At the back of a bench robot stands a tubular post that carries its wiring. The head on top joins the post to the flexible conduit. Heights count from the post's shoulder, which is 37 mm across. Above it rises a spigot, 33.96 mm in diameter and 22 mm long, with a 26 mm bore for the leads. The conduit's gland screws in from above with 10 mm of M32 × 1.5 thread; its hexagon is 41 mm across flats and should land at height 34. People will grab this head: allow 400 N sideways. It mustn't turn or lift off when the conduit pulls. White, indoors, 500 a year.

A push of 400 N should go into the post through a long fit, not through a screw. The bore of 34 mm therefore takes the whole 22 mm spigot with 0.04 mm of play, and the head rests on the post's shoulder. One M4 set screw, 17 mm up, only has to stop turning and lifting. It meets the spigot 5 mm below its end.

Above the spigot, the bore changes to M32 × 1.5 over 11.5 mm, so the gland's 10 mm of thread seats fully and ends 2 mm clear of the post. The head is 34 mm high and 63 mm across, which gives the gland's hexagon a full face to land on and the set screw 14.5 mm of wall. The outer edges have 1 mm chamfers for the hand. It is turned from 6061 tube, drilled in a jig and painted.

The model, in build123d:

```python
"""Post head. Heights (_Z) count from the robot's foot; the post's shoulder is at 250."""

from build123d import *

LEAD_IN = 0.5
POST_SPIGOT = 34
HEAD_D = 63
HEAD_Z = (250, 284)
HEAD_SCREW_Z = 267
SPIGOT_Z = 272
GLAND_THREAD = 32


def turned(profile, at=(0, 0), mode=Mode.ADD):
    """Revolves a half section of (radius, z) about an upright axis."""
    with BuildSketch(Plane((*at, 0), x_dir=(1, 0, 0), z_dir=(0, -1, 0))) as half:
        with BuildLine():
            Polyline(*profile, close=True)
        make_face()
    revolve(half.sketch, Axis((*at, 0), (0, 0, 1)), mode=mode)


def eased(profile, c=LEAD_IN):
    """A half section whose corners marked by a third number are chamfered."""
    out = []
    for before, corner, after in zip(profile[-1:] + profile, profile, profile[1:] + profile):
        here = Vector(corner[:2])
        out += [corner] if len(corner) == 2 else [tuple(here + (Vector(p[:2]) - here).normalized() * c * corner[2])[:2] for p in (before, after)]
    return out


def rounds(places, d, z0, z1, mode=Mode.ADD):
    with Locations(*[(*p, (z0 + z1) / 2) for p in places]):
        Cylinder(d / 2, abs(z1 - z0), mode=mode)


def holes(places, d, z0, z1):
    rounds(places, d, z0, z1, Mode.SUBTRACT)


def post_head_section():
    low, high = HEAD_Z
    return eased([(POST_SPIGOT / 2, low, 1), (HEAD_D / 2, low, 2), (HEAD_D / 2, high, 2), (GLAND_THREAD / 2, high), (GLAND_THREAD / 2, SPIGOT_Z + 0.5), (POST_SPIGOT / 2, SPIGOT_Z + 0.5)])


with BuildPart() as head:
    turned(post_head_section())
    with Locations(Plane.YZ):
        holes([(0, HEAD_SCREW_Z)], 4, 0, HEAD_D)

result = head.part
```
